A circuit board that reads the joint angles of a palletizing robot rides on the robot's turning column. It needs a housing. Positions are from the middle of the housing's foot.

- Board: 170 x 116 mm, centred, on four standoffs 15 mm high with M3 x 6 studs, 158 x 104 apart.
- Column: four M6 threads, 196 x 60 apart. Their screws are set from inside, beside the board.
- Six panel sockets in a row, 32 mm apart, all facing one long side. Each has an M16x1.5 thread 9 mm long and a 19 mm hexagon.
- A flat lid on a foam seal, held by four M4 screws 218 x 128 apart. It must come off with all cables plugged in.
- Dust, water jets, constant shaking: IP65.
- Yearly need: 300.

Since the lid has to come off alone, all six sockets go into a fixed wall. That calls for a deep tub, 240 x 150 x 84 mm. For 300 a year I cast it in sand from A356 and mill only what must be flat: the rim and both long sides.

The long walls are 7 mm at the rim, enough for nearly five turns of the M16x1.5 socket threads. The sockets sit 66 mm up, well above the board. The floor is 6 mm. M3 threads in it would break through, so four bosses raise them by 5 mm and keep them blind.

Posts in the corners take the lid's M4 screws. They get slimmer toward the floor, as do the raw walls, so that the casting freezes from there upward. The foot holes lie 13 mm outside the board's ends, where a key reaches them. Their screws need sealing rings, as the holes go through.

The part in build123d (millimetres):

```python
"""Resolver box. The sockets sit in a fixed wall, so that the lid comes off without them."""

import math
from collections import namedtuple
from build123d import *

STOCK = 3
DRAFT = 1.5
SEAL_D = 76
Case = namedtuple("Case", "long wide high feet")
JUNCTION, RESOLVER_BOX = Case(176, 130, 130, (116, 52)), Case(240, 150, 84, (196, 60))
BOX_WALL = 7
BOX_FLOOR = 6
BOX_CORNER = 11
LEAD_M = 16
BOARD_HOLES = (158, 104)
X30_Z = 88
X30_CUT = (112, 36)
X30_HOLES = (130, 32)
X31_Z = 36
X31_D = 25
ENTRY_UP = 70
UP = (0, 0, 1)
SLOPE = math.tan(math.radians(DRAFT))


def frame(x, y, z, out=UP, along=(1, 0, 0)):
    """A place whose z points out of a face, and whose x points along it."""
    return Plane((x, y, z), x_dir=along, z_dir=out).location


def corners(at, long, wide):
    return [at * Pos(i * long / 2, j * wide / 2) for i in (-1, 1) for j in (-1, 1)]


PITCH = {3: 0.5, 4: 0.7, 5: 0.8, 6: 1, 8: 1.25, 10: 1.5, 12: 1.75, 16: 2, 20: 2.5, 24: 3}
CLEAR = {3: 3.4, 4: 4.5, 5: 5.5, 6: 6.6, 8: 9, 10: 11, 12: 13.5, 16: 17.5}


def outline(points, plane=Plane.XY):
    """A face through corners (u, v) and rounded or chamfered ones (u, v, radius or -chamfer); a list of points is a smooth curve on from the corner before."""
    ends = [Vector(*(p[-1] if isinstance(p, list) else p)[:2]) for p in points]
    stops = []
    for k, (p, here) in enumerate(zip(points, ends)):
        if isinstance(p, tuple) and len(p) == 3:
            a, b = (ends[k - 1] - here).normalized(), (ends[(k + 1) % len(ends)] - here).normalized()
            half = math.acos(a.dot(b)) / 2
            back = p[2] / math.tan(half) if p[2] > 0 else -p[2]
            stops.append([here + a * back, *[here + (a + b).normalized() * (p[2] / math.sin(half) - p[2])] * (p[2] > 0), here + b * back])
        else:
            stops.append([here])
    edges = []
    for k, p in enumerate(points):
        start = stops[k - 1][-1]
        edges.append(Edge.make_spline([start, *(Vector(*q) for q in p)]) if isinstance(p, list) else Edge.make_line(start, stops[k][0]))
        if len(stops[k]) > 1:
            edges.append((Edge.make_three_point_arc if len(stops[k]) == 3 else Edge.make_line)(*stops[k]))
    return plane.location * Face(Wire(edges))


def turn(points, at=Location(), mode=Mode.ADD, degrees=360):
    """Revolves a profile (radius, height) about the z of a place."""
    return revolve(at * outline(points, Plane.XZ), Axis(at.position, Plane(at).z_dir), degrees, mode=mode)


def pad(at, long, wide, deep, radius=6, mode=Mode.ADD, slope=2 * SLOPE):
    """A cast pad or lug with draft; its top is the place."""
    def top(grow, z):
        a, b = long / 2 + grow, wide / 2 + grow
        return at * outline([(-a, -b, radius + grow), (a, -b, radius + grow), (a, b, radius + grow), (-a, b, radius + grow)], Plane.XY.offset(z))
    return loft([top(0, 0), top(deep * slope, -deep)], ruled=True, mode=mode)


def boss(at, r, deep, mode=Mode.ADD):
    return turn([(0, 0), (r, 0, 3), (r + 2 * SLOPE * deep, -deep), (0, -deep)], at, mode)


Seat = namedtuple("Seat", "name at r0 r1 high lead", defaults=[0])
Bore = namedtuple("Bore", "at d depth m thread pitch", defaults=[0, 0, 0])


def tapped(at, m, thread, pitch=0, depth=0):
    pitch = pitch or PITCH[m]
    return Bore(at, round(m - pitch + 0.01, 1), depth or thread + 2 * pitch, m, thread, pitch)


def machine(seats=(), bores=()):
    """Cuts seats and holes out of the part being built."""
    for s in seats:
        inner = [(s.r0 - 1, s.high), (s.r0, s.high - 1)] if s.lead < 0 else [(s.r0, s.high)]
        outer = [(s.r1, s.lead - 1), (s.r1 + 1 + s.high - s.lead, s.high)] if s.lead > 0 else [(s.r1, s.high)]
        turn([(s.r0, 0), (s.r1, 0), *outer, *inner], s.at, Mode.SUBTRACT)
    drills = []
    for b in bores:
        mouth = [(b.m / 2, 1), (b.m / 2, -b.thread), (b.d / 2, -b.thread)] if b.m else [(b.d / 2, 1)]
        drills.append(turn([(0, 1), *mouth, (b.d / 2, -b.depth), (0, -b.depth - 0.3 * b.d)], b.at, Mode.PRIVATE))
    if drills:
        add(drills, mode=Mode.SUBTRACT)


def lid_screws(c, z=0):
    return corners(Pos(0, 0, z), c.long - 2 * BOX_CORNER, c.wide - 2 * BOX_CORNER)


def box_room(c, z, inset=0, post=12):
    """The room inside a box, between its four corner posts."""
    a, b = c.long / 2 - BOX_WALL - inset, c.wide / 2 - BOX_WALL - inset
    quarter = [(a, b - post, post / 4), (a - post, b - post, 2 * post / 3), (a - post, b, post / 4)]
    return outline([(x * i, y * j, r) for i, j in ((1, 1), (-1, 1), (-1, -1), (1, -1)) for x, y, r in quarter[::i * j]], Plane.XY.offset(z))


def box_sections(c):
    """Walls and posts thin toward the floor, so that the casting freezes from there."""
    return [box_room(c, BOX_FLOOR, SLOPE * c.high - 0.5, 5), box_room(c, c.high + STOCK)]


def wall_place(c, x, z, side=1):
    return frame(x, side * c.wide / 2, z, (0, side, 0))


def wall_stock(c):
    """What the two long walls have over their milled faces at the rim."""
    return 2 + SLOPE * (c.high + STOCK)


STANDOFFS = corners(Pos(0, 0, BOX_FLOOR + 5), *BOARD_HOLES)
BOX_EARTH = Pos(-34, -4, 21)
X30, X31, ENTRY = wall_place(JUNCTION, 0, X30_Z), wall_place(JUNCTION, 20, X31_Z), wall_place(JUNCTION, 0, ENTRY_UP, -1)
X30_SCREWS, X31_SCREWS = corners(X30, *X30_HOLES), corners(X31, 28, 28)
LEAD_SOCKETS = [wall_place(RESOLVER_BOX, x, 66) for x in (-48, -80, -16, 16, 48, 80)]
BOX_SEATS = {JUNCTION: [Seat(name, p * Pos(0, 0, -12), 0, d / 2, 12) for name, p, d in (("CABLE WAY", ENTRY, SEAL_D), ("DATA SOCKET", X31, X31_D))], RESOLVER_BOX: []}
BOX_BORES = {JUNCTION: [*(tapped(p, 4, 10) for p in X30_SCREWS), *(tapped(p, 3, 6) for p in X31_SCREWS), tapped(BOX_EARTH, 6, 12)],
             RESOLVER_BOX: [*(tapped(p, 3, 6.5) for p in STANDOFFS), *(tapped(p, LEAD_M, 11, 1.5) for p in LEAD_SOCKETS)]}


def box_bosses(c, mode=Mode.ADD):
    return [boss(p, 8, p.position.Z - BOX_FLOOR + 1, mode) for p in ([BOX_EARTH] if c is JUNCTION else STANDOFFS)]


def box_casting(c):
    with BuildPart() as box:
        pad(Pos(0, 0, c.high + STOCK), c.long, c.wide + 2 * wall_stock(c), c.high + STOCK, 10, slope=-SLOPE)
        loft(box_sections(c), ruled=True, mode=Mode.SUBTRACT)
        box_bosses(c)
    return box.part


def box_bores(c):
    return [*(tapped(p, 4, 12) for p in lid_screws(c, c.high)), *(Bore(p, CLEAR[6], BOX_FLOOR + 1) for p in corners(Pos(0, 0, BOX_FLOOR), *c.feet)), *BOX_BORES[c]]


c = RESOLVER_BOX

with BuildPart() as box:
    add(box_casting(c))
    Box(c.long + 2, c.wide, 2 * c.high, mode=Mode.INTERSECT)
    if c is JUNCTION:
        pad(X30, *X30_CUT, 12, 3.2, Mode.SUBTRACT, 0)  # size 24B bulkhead housing
    machine(BOX_SEATS[c], box_bores(c))

result = box.part
```
